The rear motor pods of our quadcopter are open below and hold a red lamp board that must shine downward. One part should shut the pod, let the light out and hold the board.

Datum: motor axis and pod rim, z up, in mm. The pod's bore is Ø22.57 at the rim and narrows upward by 0.8° a side. The board's underside is at z 2.4, and the board has to be pressed up against two pod bosses at y ±8.2. Thread-forming screws 1.7×6 with heads Ø3.2 and 1.4 high go up into those bosses. The lamp hangs under the board.

When the aircraft stands, the ground is 3.6 below the rim, so nothing should hang down noticeably. It flies in dry weather, 0 to 40 °C. Order quantity: 60,000 a year, two for each aircraft.

Since the whole underside may shine, the closure itself is the lens: a disc of clear polycarbonate, 1.2 mm thick, flush with the pod's rim. At 22.3 mm across it drops into the bore with 0.13 mm of gap all round at the rim and 0.12 mm at its upper edge.

Two cups, 5.5 mm across, rise from it to z 2.4 and press the board against the pod's bosses. One pair of screws therefore holds lens and board together. The screws bear on 1.1 mm of plastic at z 1.3, so their heads sink into the cups and end about 0.1 mm below the disc, far from the ground.

Between disc and board 1.2 mm remain for the lamp. The part opens in a plain two-part mould, with pins for the cups and holes.

The part in CadQuery (millimetres):

```python
"""Rear lens."""

import math
import cadquery as cq

WALL = 1.2
DRAFT = 0.8
CLEAR_D = 1.9
HEAD_ROOM_D = 3.7
TUBE_D = 5.8
POD_D = 25
POD_SCREW_Y = 8.2
POD_SCREW_Z = 1.3
LIGHT_Z = 2.4
SIDES = (1, -1)

screws = [(0, side * POD_SCREW_Y) for side in SIDES]


def boss(points, tip, root, d):
    """Drafted bosses, d across at their tips."""
    length = tip - root
    root_r = d / 2 + length * math.tan(math.radians(DRAFT))
    return (
        cq.Workplane("XY", origin=(0, 0, root))
        .pushPoints(points)
        .circle(root_r)
        .extrude(length, taper=DRAFT)
    )


def screw_cups(body, root):
    """They press the light board against the pod's bosses, and sink the screws' heads."""
    return (
        body.union(boss(screws, LIGHT_Z, root, TUBE_D - 0.3))
        .pushPoints(screws)
        .circle((HEAD_ROOM_D - 0.2) / 2)
        .cutBlind(POD_SCREW_Z)
        .pushPoints(screws)
        .circle(CLEAR_D / 2)
        .cutThruAll()
    )


def make_rear_lens():
    """Shuts the rear pod from below."""
    lens = cq.Workplane("XY").circle((POD_D - 2 * WALL - 0.3) / 2).extrude(WALL)
    return screw_cups(lens, WALL / 2)


result = make_rear_lens()
```
